In a prosthetic index finger this part takes the motor's torque at the knuckle and passes it to the first finger segment: softly at first, then rigidly.

Datum: the knuckle pin, 3 mm, lies along Y; x runs along the finger, z to its back.

- Driven by an 18-tooth pinion, module 1, 20°, 25.5 mm from the knuckle pin and straight behind it when the finger is straight, between y = -4.1 and 1.5. The knuckle turns 90° for 165° of the pinion; stall torque 0.435 N m.
- The segment's fork is 8.8 mm wide inside. A web crosses it: underside at z = 5.2, starting at x = 6.2, and a rear face sloping at 60°.
- A torsion spring sits on the pin, 5.5 mm across and 4.5 mm long. One leg presses on that rear face, the other on this part.
- After 15° of spring travel the drive must become solid. In reverse it must lift the finger open.
- A fixed link pin stands 6.3 mm from the knuckle, below and behind it; the link's eye is 4.6 mm across and 3.6 mm wide, centred on y = 0. The pin is held from the +y side only, in a lug that begins at y = 2.1, and ends flush with the eye at y = -1.8.
- 40 a year.

The ratio 165 to 90 with 18 teeth calls for a 33-tooth wheel. Ninety degrees use about eight of its teeth, so a sector of twelve covers the travel and the overlap at both ends. At stall the teeth carry 0.435 / 0.0165 = 26 N over 5.6 mm of width.

The hub is 8.2 mm wide and fits the fork with 0.3 mm on each side. It is split into two cheeks, 4.6 mm apart, with the spring between them and a heel behind for its leg. Shoulders on the cheeks meet the web's sloping face after 15°. Two short noses reach 2.3 mm under the web and lift the finger; their roots are rounded to 3.5 mm, as they bend there.

Below the pin, one side is cleared to a 10 mm radius for the link. Such a shape is easy to sinter in PA12 and hard to mill. The pin bore is reamed to 3.03 mm.

The model, in CadQuery:

```python
"""Index sector."""

import math
import cadquery as cq

GAP = 0.3
SHAFT = 3  # knuckle pins, cross shaft and crank pin
CLOSE = 0.03  # reamed bores, on the pin's diameter
LEAD_IN, SPRING_BACK = 0.3, 0.01  # nylon closes a little behind the reamer
FORK = 4.4
TONGUE = FORK - GAP
EYE_R = 2.3
LINK_T = 3.6
WEB_Z, WEB_FACE = 5.2, 60  # the web across the segment's fork: its underside, and the slope of its rear face
ANCHOR = {"middle": (6.9, -90)}  # link pins about the knuckle
LEVER_HUB_R = 3.7
SHOULDER_L = 11
COIL_ROOM = 2.3
NOSE_L, NOSE_ROOT_R = 8.5, 3.5  # the noses that lift a finger open
INDEX_YIELD = 15
WIRE = 0.8
COIL_R = 2.35
MODULE = 1
SECTOR_TEETH = 33
BACKLASH = 0.2
GEAR_W = 5.6
SPRING_FACE = COIL_R + WIRE / 2


def polar(r, angle, about=(0, 0)):
    return about[0] + r * math.cos(math.radians(angle)), about[1] + r * math.sin(math.radians(angle))


def heading(a, b):
    return math.degrees(math.atan2(b[1] - a[1], b[0] - a[0]))


def side(y):
    """A workplane of (x, z) at this y; a negative extrusion runs along +Y."""
    return cq.Workplane("XZ", origin=(0, y, 0))


def outline(plane, *corners):
    """A profile whose edge runs anticlockwise through points (x, y) and round circles (x, y, r)."""
    discs = [(c[:2], c[2] if len(c) > 2 else 0) for c in corners]
    pairs = list(zip(discs, discs[1:] + discs[:1]))
    normals = [heading(a, b) - math.degrees(math.acos((r - s) / math.dist(a, b))) for (a, r), (b, s) in pairs]
    profile = plane.moveTo(*polar(discs[0][1], normals[-1], discs[0][0]))
    for k, ((a, r), (b, s)) in enumerate(pairs):
        before, after = normals[k - 1], normals[k]
        if r:
            profile = profile.threePointArc(polar(r, before + (after - before) % 360 / 2, a), polar(r, after, a))
        profile = profile.lineTo(*polar(s, after, b))
    return profile.close()


def toothed(plane, count, angles):
    """Involute teeth of a 20 degree spur gear at these angles, on a sector that closes over its centre."""
    pitch_r = MODULE * count / 2
    base_r, root_r, tip_r = pitch_r * math.cos(math.radians(20)), pitch_r - 1.25 * MODULE, pitch_r + MODULE

    def half(r):
        involute = [math.tan(a) - a for a in (math.radians(20), math.acos(min(base_r / r, 1)))]
        return math.degrees((math.pi * MODULE - BACKLASH) / (4 * pitch_r) + involute[0] - involute[1])

    flank = [base_r + (tip_r - base_r) * k / 4 for k in range(5)]
    profile = plane.moveTo(0, 0)
    for a in angles:
        rise = [polar(r, a - half(r)) for r in flank]
        fall = [polar(r, a + half(r)) for r in flank[::-1]]
        profile = (
            profile.lineTo(*polar(root_r, a - half(base_r) - 1))
            .lineTo(*rise[0])
            .spline(rise[1:], includeCurrent=True)
            .lineTo(*fall[0])
            .spline(fall[1:], includeCurrent=True)
            .lineTo(*polar(root_r, a + half(base_r) + 1))
        )
    return profile.close()


step = 360 / SECTOR_TEETH
sector = toothed(side(-TONGUE), SECTOR_TEETH, [180 + k * step for k in range(-1, 11)]).extrude(-GEAR_W)

# the link's anchor swings here
swing = (
    side(-LINK_T / 2 - GAP)
    .moveTo(0, 0)
    .lineTo(*polar(10, 185))
    .threePointArc(polar(10, (185 + 330) / 2), polar(10, 330))
    .close()
    .extrude(-(TONGUE + LINK_T / 2 + GAP))
)
sector = sector.cut(swing)

# Two cheeks on the knuckle pin with the spring between them, joined by a heel (x, z, r) on which its first leg bears.
# Each cheek has a nose that lifts the finger open, and a shoulder that meets the whole rear face of its web when the spring's travel is used up.
heel = (-6, 5.5, 4)
slope = WEB_FACE + INDEX_YIELD
shoulder = polar(SHOULDER_L, slope, polar(SPRING_FACE, slope - 90))
cheeks = outline(side(-TONGUE), (0, 0, SPRING_FACE), shoulder, heel).extrude(-2 * TONGUE)
hub = outline(side(-TONGUE), (0, 0, LEVER_HUB_R), heel).extrude(-2 * TONGUE)

# Where the web's sloping rear face meets its underside
foot = polar(SPRING_FACE, WEB_FACE - 90)
web_lip = polar((WEB_Z - foot[1]) / math.sin(math.radians(WEB_FACE)), WEB_FACE, foot)

# The nose is a short tooth: its root rises behind the web's lip. Its throat is sized for the middle finger, whose driver has the same noses
root, throat, throat_r = polar(NOSE_ROOT_R, 90, web_lip), (ANCHOR["middle"][0], 0), EYE_R + GAP
nose = (
    side(-TONGUE)
    .moveTo(0, 0)
    .lineTo(*polar(LEVER_HUB_R - GAP, -40))
    .lineTo(*polar(throat_r, 180, throat))
    .threePointArc(polar(throat_r, 135, throat), polar(throat_r, 90, throat))
    .lineTo(NOSE_L, throat_r)
    .lineTo(NOSE_L, WEB_Z)
    .lineTo(*web_lip)
    .threePointArc(polar(NOSE_ROOT_R, 225, root), polar(NOSE_ROOT_R, 180, root))
    .lineTo(0, root[1])
    .close()
    .extrude(-2 * TONGUE)
)
sector = sector.union(cheeks.union(hub)).union(nose)

coil = side(-COIL_ROOM).circle(SPRING_FACE + GAP).extrude(-2 * COIL_ROOM)
legs = (
    side(-COIL_ROOM)
    .polyline([(-SPRING_FACE, 0.5), (-6, 0.5), (-6, -4), (17, -4), (17, 17), (-SPRING_FACE, 17)])
    .close()
    .extrude(-2 * COIL_ROOM)
)
sector = sector.cut(coil.union(legs))

# The knuckle pin's bore, with a lead-in at each mouth
bore_r = (SHAFT + CLOSE - SPRING_BACK) / 2
bore = (
    cq.Workplane("XY")
    .polyline([
        (0, -TONGUE),
        (bore_r + LEAD_IN, -TONGUE),
        (bore_r, -TONGUE + LEAD_IN),
        (bore_r, TONGUE - LEAD_IN),
        (bore_r + LEAD_IN, TONGUE),
        (0, TONGUE),
    ])
    .close()
    .revolve(360, (0, 0, 0), (0, 1, 0))
)

result = sector.cut(bore)
```
